The neck post of a standing figure needs a platform on top of its frame. The datum is the post's axis at the platform's upper face.
- Below: four uprights of 20 mm square steel tube, centred at x = ±120, y = ±80 mm.
- Above: the post's round flange, 96 mm across, with four M5 threads on an 80 mm circle at 45 degrees to x. Screws come from below. The flange's bore is 40.4 mm, and the post's tube ends in it 2.5 mm above the platform.
- A camera lead passes down the axis. Its moulded plug measures 16 x 8 mm and must go through; the lead must not chafe.
- Loads, one at a time: 100 N horizontally, 278 mm up; 300 N downward, 25 mm ahead of the axis, towards -y.
- The post, the head and the shell that hangs from the post weigh on the platform all the time, about 100 N.
- The surrounding shell leaves x = ±150, y = ±105 mm.
- The post must stand upright to the frame's feet.
- Indoors; two a year.

The horizontal load governs by a little. Its 27.8 N m put 87 N on an upright when it pushes along y, 58 N along x, and 104 N at the worst slant between them. The downward load puts 300 / 4 + 300 x 25 / 320 = 98 N on each front upright. The standing weight adds 25 N, so one upright takes up to 129 N. The lever along x from the uprights to the flange screws is 92 mm, so that quarter of the plate sees 11.9 N m. Counting only a strip half as wide as the flange, 48 x 3² / 6 = 72 mm³, the stress is 165 MPa, and S235 yields at 235 MPa. A 3 mm plate of S235 is enough.

It is laser-cut, 272 x 192 mm, which leaves a 6 mm ledge outside the tubes for a fillet weld. Welding in a jig holds it parallel to the feet, and that sets the post upright.

The centre hole is 28 mm, for a rubber grommet whose 22 mm bore passes the plug, 18 mm across its corners. The grommet's upper lip, 32 mm across and 2 mm high, stands in the flange's bore, under the tube. Four 5.5 mm holes take the flange's screws. The outer corners have an 8 mm radius.

The part in build123d (millimetres):

```python
"""Deck. The origin is on the post's axis at the lower face; the brief's datum, the upper face, is at z = 3."""

import math
from build123d import *

FRAME_X, FRAME_Y = 120, 80
DECK_T = 3
FLANGE_PCD = 80
FLANGE_ANGLES = (225, 315, 45, 135)
FLANGE_HOLES = [(FLANGE_PCD / 2 * math.cos(math.radians(a)), FLANGE_PCD / 2 * math.sin(math.radians(a))) for a in FLANGE_ANGLES]
GROMMET_HOLE = 28
CLEAR = {3: 3.4, 4: 4.5, 5: 5.5, 6: 6.6, 8: 9}

with BuildPart() as deck:
    with BuildSketch():
        RectangleRounded(2 * FRAME_X + 32, 2 * FRAME_Y + 32, 8)
    extrude(amount=DECK_T)
    Hole(GROMMET_HOLE / 2)
    with Locations(*FLANGE_HOLES):
        Hole(CLEAR[5] / 2)

result = deck.part
```
